- Beam across the front of a two-arm liquid handler. The arms' front ends hang from a rail beneath it, and the roof stands on it. 300 a year.
- Datum: midway between the two posts, on their centre line, at their tops; y back, z up, mm.
- Posts: 50.8 square, centres at x ±790.6. M8 threads 13 either side of each centre, at y −14.
- Rail beneath: 15 wide, 1,416 long, middle at x 30, y −9.5, foot at z 1.5. M4 screws every 60 reach 6.3 past its foot. It is set parallel by running the arms along it.
- Roof at z 76.2: M5 at x ±200 and ±600, y −38.
- The door's uprights slide past at y −53.
- Load: one arm presses down 768 N, 97 behind this rail; its rear rail is 614 behind. This rail is pushed up with 768 x 517 / 614 = 647 N, anywhere along it.

The beam must hold a straight rail against 647 N from below, over 1,581 mm between posts. It is a 6061-T6 box tube, 50.8 x 76.2 mm, sawn to 1,625 mm. At mid-span it rises 647 x 1,581³ / (48 x 69,000 x 1,186,000) = 0.65 mm, and only while an arm presses.

The wall is 7.94 mm because the rail needs a flat, bare seat. Milling that seat 1.5 mm deep leaves 6.4 mm, enough for the full 6.3 mm reach of the M4 screws. The seat is open toward the back and has no locating shoulder, since the arms themselves set this rail parallel. It stops short of the posts, so the beam stands on its uncut face.

The M8 heads sit inside the tube on its lower wall. They go in through 14 mm holes in the top wall. The rest is powder coated.

CAD program (CadQuery, mm):

```python
"""Front beam, drawn in the machine's coordinates: the brief's datum lies at x 0, y -296.5, z 850."""

import cadquery as cq

BAR = 50.8
RAIL_WALL, RAIL_SEAT = 7.938, (22, 1.5)  # the wall of the beams that carry the X rails; width and depth of the milled seats
RAIL_PITCH, RAIL_SCREW = 60, 4
DECK_X = 816
POST_X, FRONT_POST_Y = DECK_X - BAR / 2, -296.5
BEAM_Z, BEAM_H, FRONT_BEAM_Y, FRONT_BEAM_L = 850, 76.2, -320, 1625
BOLT_CLEARANCE, BOLT_HEAD = 9, 14
BOLT_Y = FRONT_POST_Y - 14
ROOF_SCREW, ROOF_SCREW_Y = 5, 20 - 345 - 9.5
X_LIMITS = (-580, 640)
X_RAIL_L = 1416
FRONT_RAIL_X, FRONT_RAIL_Y = sum(X_LIMITS) / 2, -306


def front_seat():
    """Open toward the back: this rail has no shoulder, and is set parallel by running the arms along it."""
    return (
        cq.Workplane("XY", origin=(FRONT_RAIL_X, FRONT_RAIL_Y + RAIL_SEAT[0] / 2, BEAM_Z))
        .box(X_RAIL_L + RAIL_SEAT[0], 2 * RAIL_SEAT[0], RAIL_SEAT[1], centered=(True, True, False))
        .edges("|Z")
        .fillet(10)
    )


def level(z, x=0, y=0):
    return cq.Workplane("XY", origin=(x, y, z))


floor, top = BEAM_Z + RAIL_WALL, BEAM_Z + BEAM_H
bolts = [(x + dx, BOLT_Y) for x in (-POST_X, POST_X) for dx in (-13, 13)]
rail_screws = int((X_RAIL_L - 12) // RAIL_PITCH) + 1

beam = (
    cq.Workplane("YZ", origin=(-FRONT_BEAM_L / 2, FRONT_BEAM_Y, BEAM_Z + BEAM_H / 2))
    .rect(BAR, BEAM_H)
    .rect(BAR - 2 * RAIL_WALL, BEAM_H - 2 * RAIL_WALL)
    .extrude(FRONT_BEAM_L)
    .cut(front_seat())
)

# post bolts, with room for their heads through the top wall
beam = beam.copyWorkplane(level(floor)).pushPoints(bolts).hole(BOLT_CLEARANCE, 20)
beam = beam.copyWorkplane(level(top)).pushPoints(bolts).hole(BOLT_HEAD, BEAM_H / 2)

# tapped holes for the rail and the roof
beam = (
    beam.copyWorkplane(level(floor, FRONT_RAIL_X, FRONT_RAIL_Y))
    .rarray(RAIL_PITCH, 1, rail_screws, 1)
    .hole(RAIL_SCREW, 16)
)
beam = (
    beam.copyWorkplane(level(top, 0, ROOF_SCREW_Y))
    .rarray(400, 1, 4, 1)
    .hole(ROOF_SCREW, 10)
)

result = beam
```
